The last wheel of a robot vacuum's drive train turns the axle at 80 rpm, with 0.13 N m in normal running and 0.56 at the current limit. It meshes with a nylon pinion of module 0.8, 12 teeth, 20 degrees and a profile shift of +0.3, at a centre distance of 24 mm; the stage must give 4:1. Measured along the axle from its shoulder, the pinion's teeth reach from −0.6 to 4.5 mm, and a retaining clip sits at 4.3. Beyond the shoulder the axle is a 4.5 mm square with 0.5 mm corners. The greased housing leaves a round space 41 mm across, which the lip of its cover narrows to 38.9 mm from 4.3 mm onward; the axle has 0.2 mm of end play toward that lip. We need 400,000 a year.

A ratio of 4:1 means 48 teeth. The standard centre distance for 60 teeth of module 0.8 is already 24 mm, so this gear takes a shift of −0.3 to balance the pinion's +0.3. That puts its tips at 39.5 mm, inside the 41 mm space.

At the limit the tooth force is 0.56/0.0192 = 29 N. On a face 3.5 mm wide, the root stress is 29/(3.5 × 0.8 × 0.4) = 26 MPa, which acetal bears. Acetal also runs well against a nylon pinion.

The hub is 4.2 mm wide, which leaves 0.1 mm before the clip. Teeth as wide as that would end only 0.1 mm before the cover's lip, which overlaps the tips by 0.3 mm. The axle's end play and the gear's own 0.1 mm add up to 0.3 mm, and the slack in the bore lets the tips lean by another 0.08/4.2 × 19.7 = 0.4 mm, so such teeth would rub on the lip. The teeth and rim therefore end 3.5 mm from the shoulder; of the 0.8 mm before the lip, 0.1 mm is left at worst. Between rim and hub I recess one side to a web of 2.2 mm, so that the moulding cools evenly and stays round. The hub keeps the full 4.2 mm, because the square bore presses on the axle with about 3 × 560/(4.2 × 4.5²) = 20 MPa. The bore is 0.08 mm wider than the axle's square, so the gear slides on by hand.

CAD program (build123d, mm):

```python
"""Axle gear, about the axle's centre line. The axle's shoulder is at z = 9.5, and the clip's side is up."""

import math
from build123d import *

DRAFT = 0.6
WHEEL_STAGES = ((0.5, 12, 48), (0.6, 12, 45), (0.8, 12, 48))  # module, pinion, wheel
SHIFT = 0.3
PLANES = ((2.5, 5), (5.6, 8.9), (9.5, 13.7))  # the gears' faces, from the motor's face
AXLE_SQUARE = 4.5


def polar(r, angle, centre=(0, 0)):
    return centre[0] + r * math.cos(math.radians(angle)), centre[1] + r * math.sin(math.radians(angle))


CUT = Mode.SUBTRACT


def outline(points, radius=0):
    """A polygon. A third number in a point is that corner's radius."""
    with BuildSketch() as sketch:
        area = sum(a[0] * b[1] - a[1] * b[0] for a, b in zip(points, [*points[1:], points[0]]))
        Polygon(*[p[:2] for p in (points if area > 0 else points[::-1])], align=None)
        for x, y, *own in points:
            if r := own[0] if own else radius:
                fillet(sketch.vertices().sort_by_distance((x, y, 0))[0], r)
    return sketch.sketch


def rect(x0, x1, y0, y1, radius=0):
    return outline([(x0, y0), (x1, y0), (x1, y1), (x0, y1)], radius)


def panel(size, at=(0, 0), grow=0, radius=0):
    """A rectangle about a point; size is width, length and, if given, the corners' radius."""
    w, h = size[0] / 2 + grow, size[1] / 2 + grow
    return rect(at[0] - w, at[0] + w, at[1] - h, at[1] + h, size[2] + grow if len(size) > 2 else radius)


def discs(points, d):
    with BuildSketch() as sketch:
        with Locations(*points):
            Circle(d / 2)
    return sketch.sketch


def disc(d, at=(0, 0)):
    return discs([at], d)


def prism(sketch, z0, z1, draft=DRAFT, on=Plane.XY):
    """The sketch, true at z0, drawn out to z1; its sides lean in by the draft."""
    way, solids = math.copysign(1, z1 - z0), []
    for face in sketch.faces():
        solid = Solid.extrude(Pos(Z=z0) * face, (0, 0, z1 - z0))
        if draft:
            sides = [f for f in solid.faces() if f.geom_type != GeomType.PLANE or abs(f.normal_at().Z) < 0.5]
            solid = solid.draft(sides, Plane((0, 0, z0), z_dir=(0, 0, way)), draft)
        solids.append(on.location * solid)
    return Compound(solids)


def pad(sketch, z0, z1, draft=DRAFT, on=Plane.XY, within=None, mode=Mode.ADD):
    solid = prism(sketch, z0, z1, draft, on)
    add((solid & within if within else solid).solids(), mode=mode)


def pocket(sketch, z0, z1, draft=DRAFT, on=Plane.XY):
    pad(sketch, z0, z1, draft, on, mode=CUT)


def teeth(module, count, shift, gap_behind=False):
    """Involute teeth of 20 degrees with backlash. A tooth points along x, or a gap along -x."""
    pitch, pressure = module * count / 2, math.radians(20)
    base, tip, root = pitch * math.cos(pressure), pitch + module * (1 + shift), pitch - module * (1.25 - shift)
    involute = lambda a: math.tan(a) - a
    half = lambda r: math.degrees((math.pi / 2 + 2 * shift * math.tan(pressure) - 0.1) / count + involute(pressure) - involute(math.acos(min(base / r, 1))))
    flank, step = (root, (root + tip) / 2, tip), 360 / count
    with BuildSketch() as sketch:
        with BuildLine():
            for k in range(count):
                angle = k * step + (180 + step / 2 if gap_behind else 0)
                ThreePointArc(*[polar(r, angle - half(r)) for r in flank])
                Line(polar(tip, angle - half(tip)), polar(tip, angle + half(tip)))
                ThreePointArc(*[polar(r, angle + half(r)) for r in flank[::-1]])
                Line(polar(root, angle + half(root)), polar(root, angle + step - half(root)))
        make_face()
    return sketch.sketch


def driven_teeth(stage, shift=-SHIFT):
    return teeth(stage[0], stage[2], shift, gap_behind=True)


def axle_square():
    return panel((AXLE_SQUARE, AXLE_SQUARE, 0.5), grow=0.04)


z0, z1 = PLANES[2]
with BuildPart() as gear:
    pad(driven_teeth(WHEEL_STAGES[2]), z0, z1, 0)
    pocket(disc(31) - disc(10.5), z1, z0 + 2.2, 0)
    pocket(disc(41) - disc(20), z1, z0 + 3.5, 0)  # teeth and rim end short of the cover's lip
    pocket(axle_square(), z0, z1, 0)

result = gear.part
```
